- Job: carries a winding machine's mains and control units upright in a closed bay, so that they can be wired on the bench and hung in as one.
- Datum: centre of the front face, x to the left and y down, seen from the front.
- Hangs on four welded M5 studs at (±278, ±198). Weld positions may be off by 0.5 mm.
- Units, all held by M4 screws from the front:
  - top-hat rail at x = -275, 0, 275, y = -120
  - earth bar at x = -272, -188, y = -25
  - feeder controller at x = -140, y = 34, 176
  - three stepper drives at x = -50, 0, 50, y = 49, 161
  - servo drive at x = 170, y = 19, 191
- Load: 5.7 kg of units.
- The bay's opening is 730 × 462 mm.
- Dry indoor air, slight vibration. 60 a year.

The tray must hold 5.7 kg flat and give every unit a thread, since nobody can reach a nut behind it once it hangs.

I make it a plain plate of aluminium 5052, 580 × 420 × 5 mm, laser cut, then drilled and tapped. It weighs 3.3 kg; in steel it would be 9.6 kg, more than all it carries.

The 5 mm thickness comes from the screws. An M4 thread through it has seven turns, enough without inserts. In thin sheet each of the 15 holes would need a pressed nut.

The four stud holes are 6.6 mm for M5. That leaves 0.8 mm all round, which covers the 0.5 mm weld error. They sit 12 mm from each edge, and this sets the outline. The corners are rounded to 6 mm for handling. At this size the tray passes the bay's opening with 150 mm to spare in width and 42 mm in height.

The part in CadQuery (millimetres):

```python
"""Electrics tray."""

import cadquery as cq

SIDES = (-1, 1)


def mid(span):
    return (span[0] + span[1]) / 2


CORNERS = [(sx, sy) for sx in SIDES for sy in SIDES]
TRAY_T = 5
TRAY_HOLE = 6.6
TRAY_SIZE = (580, 420)
EARTH_BAR = (-230, -25)
EARTH_BAR_SIZE = (96, 10, 8)
EARTH_BAR_SCREWS = [(EARTH_BAR[0] + s * (EARTH_BAR_SIZE[0] / 2 - 6), EARTH_BAR[1]) for s in SIDES]
DIN_X = (-285, 285)
DIN_Y = -120
DIN_SCREWS = [(x, DIN_Y) for x in (DIN_X[0] + 10, mid(DIN_X), DIN_X[1] - 10)]
DRIVE_Y, EAR_L = 105, 12
DRIVES = {  # middle x of each; width, length, height
    "Feeder controller": ([-140], (60, 130, 90)), "Stepper drive": ([-50, 0, 50], (34, 100, 76)), "Servo drive": ([170], (135, 160, 45)),
}
DRIVE_SCREWS = [(x, DRIVE_Y + s * (box[1] + EAR_L) / 2) for places, box in DRIVES.values() for x in places for s in SIDES]
SCREW_D = 4


def tray_studs(plan):
    return [(a * (plan[0] / 2 - 12), b * (plan[1] / 2 - 12)) for a, b in CORNERS]


def tray_blank(plan):
    """Its holes have play on the welded studs."""
    return (
        cq.Workplane("XY")
        .rect(*plan)
        .extrude(-TRAY_T)
        .edges("|Z")
        .fillet(6)
        .faces(">Z")
        .workplane(origin=(0, 0, 0))
        .pushPoints(tray_studs(plan))
        .hole(TRAY_HOLE)
    )


def make_electrics_tray():
    return (
        tray_blank(TRAY_SIZE)
        .faces(">Z")
        .workplane(origin=(0, 0, 0))
        .pushPoints(DIN_SCREWS + EARTH_BAR_SCREWS + DRIVE_SCREWS)
        .hole(SCREW_D)
    )


result = make_electrics_tray()
```
